- Takes up the play between a milling machine's table and the saddle on which it slides lengthwise.
- Datum: the saddle's left end and top.
- The part fills the gap between the table's 60° dovetail flank and the saddle's parallel-leaning flank. Measured level, the gap is 10 mm at the left end and 20 mm at the right, 1000 mm away; it is 30 mm deep.
- The table also rests on the saddle's flat top, which must carry it.
- A screw at each end, with a 28 mm collar, pushes the part along. It may stand out 15 mm at the right when new.
- Table clamp: a round pad of 12.9 mm presses level from behind, 900 mm from the left end and 17 mm down.
- Side force 12 kN; at least 840 mm of the table is always engaged.
- Oiled daily; chips and coolant near. 300 a year.

The gap widens by 10 mm in 1000, so the gib is a wedge of 1 in 100. Driving it in by 15 mm takes up 0.15 mm of wear over the whole length at once. It is therefore 1015 mm long, and 20.1 mm thick at the end that stands out.

I mill it from continuously cast iron bar, which slides well on the iron table when oiled, and scrape the sliding face to fit. The side force spreads over 840 x 26.5 mm of flank, about 0.5 MPa on average.

The top edge lies 0.5 mm below the saddle's top, so the table rests on its ways and not on the gib. Both ends are plain, as the screws' collars only press on them.

The back leans, and a level clamp pad would touch it on one edge. So I mill an upright flat there, 31 mm long: the 13 mm pad still finds it after the gib has moved its 15 mm.

The model, in CadQuery:

```python
"""Table gib. x = 0 is the middle of the saddle's length, 500 mm from its left end; y = 0 is the table's middle line; z = 0 lies 135 mm below the saddle's top."""

from math import radians, tan
import cadquery as cq

WAY_PLAY = 0.04
GIB_TAKE_UP = 15  # a new gib's thick end stands out so far; its two screws walk it in as the ways wear
SADDLE_HALF = 500
SADDLE_Y = (-335, 165)
SADDLE_TOP = 135
DOVETAIL_NECK, DOVETAIL_DEPTH = 101, 30  # 60 degrees
DOVETAIL_FOOT = DOVETAIL_NECK + DOVETAIL_DEPTH * tan(radians(30))
TABLE_GIB = (10, 20)
TABLE_CLAMP = (400, 118)
GIB_LAND_Y = 125
GIB_LAND = (GIB_TAKE_UP + 16, 14, 5)  # a flat in the table gib's back
DOVETAIL_Z = SADDLE_TOP - DOVETAIL_DEPTH

LENGTH = 2 * SADDLE_HALF + GIB_TAKE_UP
THIN = TABLE_GIB[0]
THICK = THIN + (TABLE_GIB[1] - TABLE_GIB[0]) * LENGTH / (2 * SADDLE_HALF)


def section(gap):
    """The gib's corners (y, z) between the flank in front and the rear flank; gap: how far that is set back."""
    return [
        (DOVETAIL_NECK + WAY_PLAY, SADDLE_TOP),
        (DOVETAIL_FOOT + WAY_PLAY, DOVETAIL_Z),
        (DOVETAIL_FOOT + gap, DOVETAIL_Z),
        (DOVETAIL_NECK + gap, SADDLE_TOP),
    ]


gib = (
    cq.Workplane("YZ", origin=(-SADDLE_HALF, 0, 0))
    .polyline(section(THIN)).close()
    .workplane(offset=LENGTH)
    .polyline(section(THICK)).close()
    .loft(ruled=True)
)

top = cq.Workplane("XY", origin=(-SADDLE_HALF, 0, SADDLE_TOP - 0.5)).box(
    LENGTH, SADDLE_Y[1], 0.5, centered=False
)

land = (
    cq.Workplane("XZ", origin=(TABLE_CLAMP[0] + GIB_TAKE_UP / 2, GIB_LAND_Y, TABLE_CLAMP[1]))
    .rect(GIB_LAND[0], GIB_LAND[1])
    .extrude(-(SADDLE_Y[1] - GIB_LAND_Y))
    .edges("|Y")
    .fillet(GIB_LAND[2])
)

result = gib.cut(top).cut(land)
```
